In a booster pump this rod joins a diaphragm to the air piston and trips the pilot valve. From its outer end, at mid-stroke, it runs in 16 mm bushes at 9 to 20 mm and 47 to 58 mm, sealed by O-rings at 11.6 and 55.4 mm; the piston's face lies at 69 mm. It travels 8 mm each way at most. A fork 8 mm thick, with a 10.4 mm gap, straddles it at 33 mm and needs 12.5 mm of play along it. The diaphragm's M8 stud enters 16 mm, threaded from 4 mm on. From the piston comes the other rod's 11.95 mm neck, 2.5 mm long, then an M10 thread from 5.5 to 16 mm. Loads are 7.85 kN in compression and 2.9 kN in tension, in damp air. It must be held and tightened to 20 Nm from its outer end. 1,000 a year.

Damp air and rubbing seals ask for a smooth stainless rod. I use 303, which turns easily, and grind it to 15.9 mm for the 16 mm bushes.

The waist is 20.5 mm long: the fork's 8 mm plus 12.5 mm of play. At 10 mm across it sees 7,850 N / 78.5 mm² = 100 MPa. It runs from 22.75 to 43.25 mm, so even at full travel neither O-ring reaches it. Its shoulders do enter the bushes, hence their 0.5 mm chamfers.

An 8 mm hexagon socket, 5 mm deep, lies in front of the M8 thread. The stud passes through it, so one end serves both key and diaphragm. The M8 thread runs to 18 mm.

At the piston end a 12 mm bore, 3 mm deep, centres the other rod's neck ahead of the M10 thread. A slight taper on the outer end leads the rod through the O-rings.

The part in CadQuery (millimetres):

```python
"""Pilot rod."""

import math

import cadquery as cq

M8 = (8, 1.25, 6.8)
M10 = (10, 1.5, 8.5)
RUN_OUT = 2  # pitches drilled past a thread
EDGE = 0.5
FACE = 62
STROKE, LOST_MOTION = 16, 12.5  # between the buffers, and between the pilot's trips
HUB_BACK = -2
DISC_T = 5
ROD_D, ROD_END, ROD_THREAD, ROD_LEAD = 15.9, FACE + HUB_BACK - DISC_T, 18, 1.5
SOCKET_AF, SOCKET_DEEP, SOCKET_PILOT, WAIST_D = 8, 5, (8.2, 6), 10  # for an 8 mm hexagon key in each rod's outer end
BORE_FLOOR = 3
PISTON_T = 16
PISTON_HOLE = 12
PISTON_RECESS = 2
BUFFER_T = 3
WEB_T, PISTON_SPAN = PISTON_T - 2 * PISTON_RECESS, PISTON_T + 2 * (BUFFER_T - PISTON_RECESS)
PISTON_Y = BORE_FLOOR + (STROKE + PISTON_SPAN) / 2
PILOT_ROD_L = ROD_END + PISTON_Y - WEB_T / 2
NECK_L = WEB_T + 2.5
TAIL_THREAD = 17.5
REGISTER = NECK_L - WEB_T + 0.5  # the plate rod's neck centres the pilot rod
VALVE_Y = -22
FORK_T = 8
WAIST_AT, WAIST_L = ROD_END + VALVE_Y, FORK_T + LOST_MOTION


def bore(piece, face, d, deep):
    return piece.faces(face).workplane(origin=(0, 0, 0)).hole(d, deep)


def tapped(piece, face, thread, deep, run_out=RUN_OUT):
    piece = bore(piece, face, thread[0], deep)
    return bore(piece, face, thread[2], deep + run_out * thread[1])


def groove(root, width, z):
    """A groove round the outside of a turned piece, centred on z."""
    return (
        cq.Workplane("XY", origin=(0, 0, z))
        .circle(root / 2 + 10)
        .circle(root / 2)
        .extrude(width / 2, both=True)
    )


def is_rim(edge, d, *heights):
    return (
        edge.geomType() == "CIRCLE"
        and abs(edge.radius() - d / 2) < 1e-3
        and any(abs(edge.Center().z - z) < 1e-3 for z in heights)
    )


def rod(length):
    """From the diaphragm's end at z = 0, with a lead-in for the O-rings. Keys in the two sockets tighten the rods
    on the piston, to 20 Nm; one holds them while the opposite diaphragm is screwed in or out."""
    piece = (
        cq.Workplane("XZ")
        .polyline([
            (0, 0),
            (ROD_D / 2 - EDGE, 0),
            (ROD_D / 2, ROD_LEAD),
            (ROD_D / 2, length),
            (0, length),
        ])
        .close()
        .revolve(360, (0, 0, 0), (0, 1, 0))
    )
    piece = tapped(piece, "<Z", M8, ROD_THREAD)
    piece = bore(piece, "<Z", *SOCKET_PILOT)
    socket = cq.Workplane("XY").polygon(6, SOCKET_AF / math.cos(math.pi / 6)).extrude(SOCKET_DEEP)
    return piece.cut(socket)


piece = (
    rod(PILOT_ROD_L)
    .cut(groove(WAIST_D, WAIST_L, WAIST_AT))
    .edges()
    .filter(lambda e: is_rim(e, ROD_D, WAIST_AT - WAIST_L / 2, WAIST_AT + WAIST_L / 2))
    .chamfer(EDGE)
)
piece = tapped(piece, ">Z", M10, TAIL_THREAD)
piece = bore(piece, ">Z", PISTON_HOLE, REGISTER)

result = piece
```
